- Inside a drone's plastic housing, this part backs the hinge of a side arm, so that the wall does not carry the arm alone.
- Load: 183 N of lift, 790 mm out from the wall, or 145 N·m.
- Datum: the arm's axis where it crosses the wall's outer face; x outward, y level, z up. The wall is 3.5 mm thick.
- The hinge's four bosses come through the wall and must seat on this part. Their M5 screws stand on a 42 × 50 mm rectangle, rolled 16° about x.
- Power cables pass through a 44 mm opening on the axis.
- A floor plate lies 43 mm below the axis, tilted 1° to it. M5 screws come up through it at x = −15.5, y = −14 and −30, and one at y = +14. On the rear arm the pattern is mirrored in y, with the same part.
- The housing's deck is 38.5 mm above the axis.
- 40,000 a year, in a damp housing.

Lift pulls the hinge's lower edge outward, and the floor plate can hold it there. This needs a stiff plate with feet, which I die-cast in A380.

- The plate is 6.5 mm thick and seats directly on the hinge's bosses, so the screw load never passes through plastic that would creep.
- It stands about 78 mm high. The moment becomes 145 / 0.078 = 1.9 kN at the feet, or about 0.6 kN for each of three screws.
- Two feet, 8.5 mm high, reach inward over the floor screws. Their soles follow the 1° tilt, so they lie flat on the plate.
- Both feet have threads at 14 and 30 mm. One hole stays empty, but the same casting then fits the front and the rear arm.
- The cable opening is cast with 2° of draft. Only the M5 holes are drilled and tapped, in a jig. Paint keeps off damp.

The part in build123d (millimetres):

```python
"""Side anchor A."""

import math
from build123d import *

X, Y, Z = Vector(1, 0, 0), Vector(0, 1, 0), Vector(0, 0, 1)
BOTH = (1, -1)
CUT = Mode.SUBTRACT
DRAFT = 1
REAM_SHORT = 0.6
PITCH = {3: 0.5, 4: 0.7, 5: 0.8, 6: 1, 10: 1, 32: 1.5}
SIDE_ROOT, SIDE_SWEEP, SIDE_RISE, SIDE_REACH = (195, -261, 548), 18, 1, 790
END_ROOT, END_RISE, END_REACH = (0, -384, 556), 11, 490
CANT, FOLD = 16, 108  # lean of the side hinge pins, and how far an arm folds
FACE_X = 40
PIN_Y = 37
FLANGE_SCREWS = [(21 * a, 25 * b) for a in BOTH for b in BOTH]
CABLE_WAY = 44
ANCHOR_T, ANCHOR_FOOT_X, ANCHOR_FEET = 6.5, -15.5, ((40,), (14, 30))  # feet of the end and the side anchors
SEAT_Z = 14
GASKET_T = 1.5
GASKET_SET = 0.8 * GASKET_T
MOTOR_LIFT = 6
RIM_Z = 506
DECK_Z = 590
FRAME_WALL = 3.5
FLOOR_Z = RIM_Z - GASKET_SET


def outline(points, r=0):
    """A polygon with its corners rounded; a point's third number is a radius of its own."""
    flat = [Vector(p[0], p[1]) for p in points]
    turn = sum(a.cross(b).Z for a, b in zip(flat, flat[1:] + flat[:1]))
    face = Face(Wire.make_polygon(flat if turn > 0 else flat[::-1]))
    for p, corner in zip(points, flat):
        if radius := p[2] if len(p) > 2 else r:
            face = face.fillet_2d(radius, [face.vertices().sort_by_distance(corner)[0]])
    return face


def mirrored(half):
    """The points of one side, and the same beyond x = 0."""
    return [*half, *((-p[0], *p[1:]) for p in half[::-1] if p[0])]


def span(x0, x1, y0, y1, r=0):
    return outline([(x0, y0), (x1, y0), (x1, y1), (x0, y1)], r)


def pad(sketch, z0, z1, slope=0, on=Plane.XY, mode=Mode.ADD):
    """Extrudes a sketch from z0 to z1 over a plane, narrowing by slope degrees of draft."""
    start = Plane(on.origin + on.z_dir * z0, on.x_dir, on.z_dir * math.copysign(1, z1 - z0))
    with BuildPart(mode=Mode.PRIVATE) as feature:
        extrude(on.offset(z0) * sketch, abs(z1 - z0), start.z_dir)
        if slope:
            draft([f for f in feature.faces() if abs(f.normal_at().dot(on.z_dir)) < 0.01], start, slope)
    add(feature.part, mode=mode)


def spin(profile, at=(0, 0, 0), along=Z, mode=Mode.ADD):
    """Revolves a profile of (radius, height) about an axis."""
    frame = Plane(at, z_dir=along)
    revolve(frame.location * (Plane.XZ * outline(profile)), Axis(at, along), mode=mode)


def peg(d, z0, z1, at=(0, 0), slope=0, on=Plane.XY, mode=Mode.ADD):
    """A round boss or hole, d across at z0."""
    tip = d / 2 - abs(z1 - z0) * math.tan(math.radians(slope))
    spin([(0, z0), (d / 2, z0), (tip, z1), (0, z1)], on.from_local_coords(at), on.z_dir, mode)


def hole(at, along, d, depth, **more):
    """A machined hole. more: tap and tap_depth, ream, countersink, or angle=180 for a flat bottom."""
    return dict(at=tuple(Vector(at)), along=tuple(Vector(along)), d=d, depth=depth, **more)


def tapped(at, along, size, depth):
    return hole(at, along, round(size - PITCH[size], 2), depth + 3 * PITCH[size], tap=size, tap_depth=depth, pitch=PITCH[size])


def drill(holes):
    for h in holes:
        r, deep = h["d"] / 2, h["depth"]
        wide, until = h.get("tap", h.get("ream", 0)) / 2, h.get("tap_depth", deep - REAM_SHORT)
        mouth = [(wide, -1), (wide, until), (r, until)] if wide else [(r, -1)]
        if sunk := h.get("countersink", 0) / 2:
            mouth = [(sunk + 1, -1), (r, sunk - r)]
        spin([(0, -1), *mouth, (r, deep), (0, deep)], h["at"], h["along"], CUT)


def heading(yaw, rise):
    """The direction that is turned by yaw from +x about z and lifted by rise."""
    a, b = math.radians(yaw), math.radians(rise)
    return Vector(math.cos(a) * math.cos(b), math.sin(a) * math.cos(b), math.sin(b))


class Arm:
    """The frames of one arm. sx: its side; sy: -1 in front, 1 behind; hand: 1 if its rotor turns anticlockwise from above."""

    def __init__(self, n, sx, sy, hand):
        self.n, self.sx, self.sy, self.hand = n, sx, sy, hand
        x, y, z = SIDE_ROOT if sx else END_ROOT
        yaw = 90 - 90 * sx + sx * sy * SIDE_SWEEP if sx else 90 * sy
        self.reach = SIDE_REACH if sx else END_REACH
        self.rise = SIDE_RISE if sx else END_RISE
        self.roll = 90 + 90 * sx * sy + sx * CANT if sx else -90
        self.root = Pos(sx * x, -sy * y, z) * Rot(0, 0, yaw) * Rot(0, -self.rise, 0)
        self.hinge = self.root * Rot(self.roll, 0, 0)
        self.folded = self.hinge * Pos(FACE_X, PIN_Y) * Rot(0, 0, FOLD) * Pos(-FACE_X, -PIN_Y)
        self.tip = self.root * Pos(self.reach, 0, 0)
        self.motor = self.tip * Pos(0, 0, SEAT_Z + MOTOR_LIFT)


def point(frame, x=0, y=0, z=0):
    return (frame * Pos(x, y, z)).position


ARMS = [Arm(1, 0, -1, 1), Arm(2, 1, -1, -1), Arm(3, 1, 1, 1), Arm(4, 0, 1, -1), Arm(5, -1, 1, 1), Arm(6, -1, -1, -1)]
DECK_LOW = DECK_Z - FRAME_WALL


def rim_under(arm):
    """The level of the floor plate under an anchor's feet, in the frame of the arm's root."""
    a = math.radians(arm.rise)
    return Plane((ANCHOR_FOOT_X, 0, (FLOOR_Z - arm.root.position.Z) / math.cos(a) - ANCHOR_FOOT_X * math.tan(a)), z_dir=heading(0, 90 - arm.rise))


def anchor_holes(arm):
    rim = rim_under(arm)
    return [*(tapped(point(Rot(arm.roll, 0, 0), -FRAME_WALL, y, z), -X, 5, ANCHOR_T + 2) for y, z in FLANGE_SCREWS),
            *(tapped(rim.origin + Y * s * y, rim.z_dir, 5, 11) for s in BOTH for y in ANCHOR_FEET[abs(arm.sx)])]


raw = False
arm = ARMS[1]
raw = raw

rim, feet = rim_under(arm), ANCHOR_FEET[abs(arm.sx)]
low, half, top = rim.origin.Z, max(feet) + 6.5, DECK_LOW - 3 - arm.root.position.Z
with BuildPart() as block:
    pad(outline(mirrored([(33, top, 8), (half, low + 14, 8), (half, low - 5)])), -FRAME_WALL, -FRAME_WALL - ANCHOR_T, 2, Plane.YZ)
    for s in BOTH:
        pad(span(s * (min(feet) - 6), s * (max(feet) + 6), low - 5, low + 8.5, 1.5), -FRAME_WALL, ANCHOR_FOOT_X - 6, DRAFT, Plane.YZ)
    split(bisect_by=rim)
    peg(CABLE_WAY, -FRAME_WALL - ANCHOR_T, -FRAME_WALL, slope=2, on=Plane.YZ, mode=CUT)
    if not raw:
        drill(anchor_holes(arm))

result = block.part
```
